The main brush of a cleaning robot is driven through two gear stages in an open case on a hinged deck. This part closes the case.

Datum: the brush's axis at the case's back face; z outward, u toward the motor (mm).

- Case rim at z 12: radius 17.1 round u 0 and u 20.3, 14.9 round u 38.5
- Posts for 2.2 mm screws at (10.15, −15.4), (31, 15) and (31, −15)
- Brush gear: acetal, its face at z 11.1, with a 5 mm journal to z 16.1 that needs a bearing; 1,200 rpm, 12 N at peak
- Idler at u 20.3: ends at z 11.3, on a 2 mm pin that ends at z 16
- When the robot is lifted, the deck (280 g) drops until something on this part, on the idler's axis, rests on a chassis ledge, z 16.5 to 20, lying 2.5 mm from that axis
- Nearest wall: z 19
- Hair and dust; 30,000 a year

Since an acetal journal turns in it, I make the cover of PA6: the two run well together and need no bush.

The bearing is a blind 5.2 mm hole in a 9 mm boss. It holds the journal over 4.6 mm, so 12 N makes only 12/(5 × 4.6) = 0.5 MPa. Being blind, it gives hair no way in from outside.

On the inside, low bosses end at z 11.5. That leaves 0.4 mm to the brush gear and 0.2 mm to the idler, which keeps both in mesh. The idler's pin ends in a blind 2.05 mm hole.

Outside, the pin's boss is 5 mm across and reaches z 18.6. It doubles as the deck's lower stop: its 2.5 mm radius meets the ledge over about 2 mm, and the steel pin's end lies close behind. The deck's weight is under 3 N.

The rest is a 2 mm plate that follows the rim, moulded with a flat parting.

The model, in OpenSCAD:

```openscad
// Deck gear cover.

$fn = 96;

WALL = 2;
DRAFT = 0.55;
SMALL_CLEAR = 2.5;
SMALL_BOSS = 5;
MODULE = 0.7;
PINION = 12;
GEAR_Z = [2.6, 7.1, 11.7];
ROLLER_GEAR = 40;
ROLLER_PINION = 18;
TRAIN_H = 12;
IDLER = MODULE * (ROLLER_GEAR + ROLLER_PINION) / 2;
TRAIN = IDLER + MODULE * (ROLLER_GEAR + PINION) / 2;
TRAIN_SCREWS = [[IDLER / 2, -15.4], [31, 15], [31, -15]];
eps = 0.01;

module discs(d, centres = [[0, 0]]) {
    for (c = centres) translate(c) circle(d = d);
}

module prism(z0, z1) {
    translate([0, 0, z0]) linear_extrude(z1 - z0) children();
}

module holes(d, centres, z0, z1) {
    prism(z0, z1) discs(d, centres);
}

// A round boss that narrows by the draft from z0 up
module boss(d, z0, z1) {
    translate([0, 0, z0 - eps])
        cylinder(h = z1 - z0 + eps, r1 = d / 2, r2 = d / 2 - (z1 - z0) * tan(DRAFT));
}

module train_outline(grow = 0) {
    hull() {
        circle(15.2 + grow);
        translate([IDLER, 0]) circle(15.2 + grow);
        translate([TRAIN, 0]) circle(13 + grow);
    }
}

difference() {
    union() {
        prism(TRAIN_H, TRAIN_H + WALL) {
            train_outline(WALL);
            discs(SMALL_BOSS + 0.4, TRAIN_SCREWS);
        }
        boss(9, TRAIN_H + WALL, TRAIN_H + 6.4);
        prism(GEAR_Z[0] + 8.9, TRAIN_H + eps) {
            discs(5.5, [[IDLER, 0]]);
            discs(9);
        }
        prism(TRAIN_H + WALL - eps, TRAIN_H + 6.6) discs(5, [[IDLER, 0]]);  // rests on the chassis when the robot is lifted
    }
    holes(5.2, [[0, 0]], 0, TRAIN_H + 5);
    holes(2.05, [[IDLER, 0]], 0, TRAIN_H + 4.2);
    holes(SMALL_CLEAR, TRAIN_SCREWS, TRAIN_H - eps, TRAIN_H + WALL + eps);
}
```
